Two panel connectors have to stand one above the other inside a motor's terminal room, facing sideways, so that a fitter can push their mates on by hand with up to 30 N. Both are 11 mm wide, one 11 mm and the other 6 mm high, and they snap into a 2 mm panel, projecting 5 mm from its front. The floor offers two M4 threads, 8 and 18 mm in front of the panel's face and in line with its middle; the ceiling is 34 mm above the floor, and 6,000 are needed a year.

An angle bent from 2 mm galvanised sheet gives the connectors the panel thickness that they snap into. A progressive die punches, bends and cuts it off in one run.

The foot runs 24 mm forward, under the mates, and takes both M4 screws in 4.5 mm holes. The upright is 32 x 19 mm, which fits below the ceiling. Its windows have 0.3 mm of play. The small connector sits low, centred at 11 mm, and the large one at 23 mm, with 3.2 mm of metal between them. The lower connector's underside is at 8 mm, so it clears the screw heads, which reach 6 mm.

Pushing on the upper mate bends the upright most beside the lower window, where two strips total 7.7 mm in width. There 30 N × 15 mm gives about 90 MPa, which this soft sheet bears. The bend has a 2 mm inside radius.

The model, in build123d:

```python
"""Plug bracket. An angle whose foot runs toward -x from the upright's inner face."""

from build123d import *

CLEAR = {4: 4.5, 6: 6.6, 8: 9}  # clearance holes
BRACKET_T = 2
BRACKET_W = 19
BRACKET_FOOT = 24
BRACKET_H = 32
BRACKET_HOLES = (-8, -18)  # from the upright
PLUG_W = 11
LARGE_PLUG = (11, 23)  # high, and its middle above the floor
SMALL_PLUG = (6, 11)
PLUG_PLAY = 0.3

with BuildPart() as bracket:
    with BuildSketch(Plane.XZ) as angle:
        Polygon((-BRACKET_FOOT, 0), (BRACKET_T, 0), (BRACKET_T, BRACKET_H), (0, BRACKET_H), (0, BRACKET_T), (-BRACKET_FOOT, BRACKET_T), align=None)
        fillet(angle.vertices().sort_by_distance((0, BRACKET_T, 0))[0], BRACKET_T)
        fillet(angle.vertices().sort_by_distance((BRACKET_T, 0, 0))[0], 2 * BRACKET_T)
    extrude(amount=BRACKET_W / 2, both=True)
    with BuildSketch(Plane.YZ):
        for high, middle in (LARGE_PLUG, SMALL_PLUG):
            with Locations((0, middle)):
                RectangleRounded(PLUG_W + PLUG_PLAY, high + PLUG_PLAY, 0.6)
    extrude(amount=BRACKET_T, mode=Mode.SUBTRACT)
    with Locations(*[(x, 0) for x in BRACKET_HOLES]):
        Hole(CLEAR[4] / 2)

result = bracket.part
```
